When a cryopump warms up, the gas it has caught leaves through a relief valve. We need the pipe from the vessel to that valve.

Start from the centre of the pipe's hole in the end plate, on the plate's lower face. The plate is 12 mm thick and the hole 16.2 mm across. The valve points horizontally outward with its axis 82 mm above the datum. Its socket is 16.2 mm across and 4 mm deep, and the socket's floor is 44 mm out from the hole's axis. The valve's vents total 75 mm².

A gauge boss, 15 mm across with a 5 mm bore and a saddle for a straight 16 mm pipe, sits on the outward side, 36 mm up.

Someone may lean on the valve: 200 N down, 65 mm out from the hole's axis. All neighbours are 304. Inside is high vacuum, baked at up to 70 °C. Every joint must be leak-tight. 400 a year.

Stock 304 tube, bent once, turns the corner without a mitre seam that would have to be leak-tight. Its ends are welded into the plate and the valve.

The tube is 16 mm outside with a 1.5 mm wall. The 13 mm bore has an area of 133 mm², against 75 mm² in the vents, so the pipe is not the narrowest place.

The bend radius is 28 mm on the centreline, 1.75 diameters. It leaves 54 mm straight at the bottom. The boss reaches up to 43.5 mm, so its saddle sits wholly on straight pipe. At the valve 16 mm is straight, of which the socket takes 4.

A 5 mm hole through the outward wall feeds the boss, and it is also the weakest section. A person leaning on the valve gives 200 N × 65 mm = 13,000 N·mm. Over about 160 mm³ that is 81 MPa, and the direct load adds 3; 304 yields at 205.

CAD program (build123d, mm):

```python
"""Relief elbow."""

from build123d import *

ELBOW_D, ELBOW_WALL, ELBOW_R, ELBOW_RISE, ELBOW_REACH = 16, 1.5, 28, 82, 44
BOSS_H = 36
BOSS_BORE = 5
UP = Vector(0, 0, 1)
X = Vector(1, 0, 0)
ON_BASE = (Align.CENTER, Align.CENTER, Align.MIN)


def holes(places, d, depth, along=UP, mode=Mode.SUBTRACT):
    with Locations(*[Plane(p, z_dir=along) for p in places]):
        Cylinder(d / 2, depth, align=ON_BASE, mode=mode)


with BuildPart() as p:
    with BuildLine(Plane.XZ):
        FilletPolyline((0, 0), (0, ELBOW_RISE), (-ELBOW_REACH, ELBOW_RISE), radius=ELBOW_R)
    with BuildSketch():
        Circle(ELBOW_D / 2)
        Circle(ELBOW_D / 2 - ELBOW_WALL, mode=Mode.SUBTRACT)
    sweep()
    holes([UP * BOSS_H], BOSS_BORE, ELBOW_D, -X)

result = p.part
```
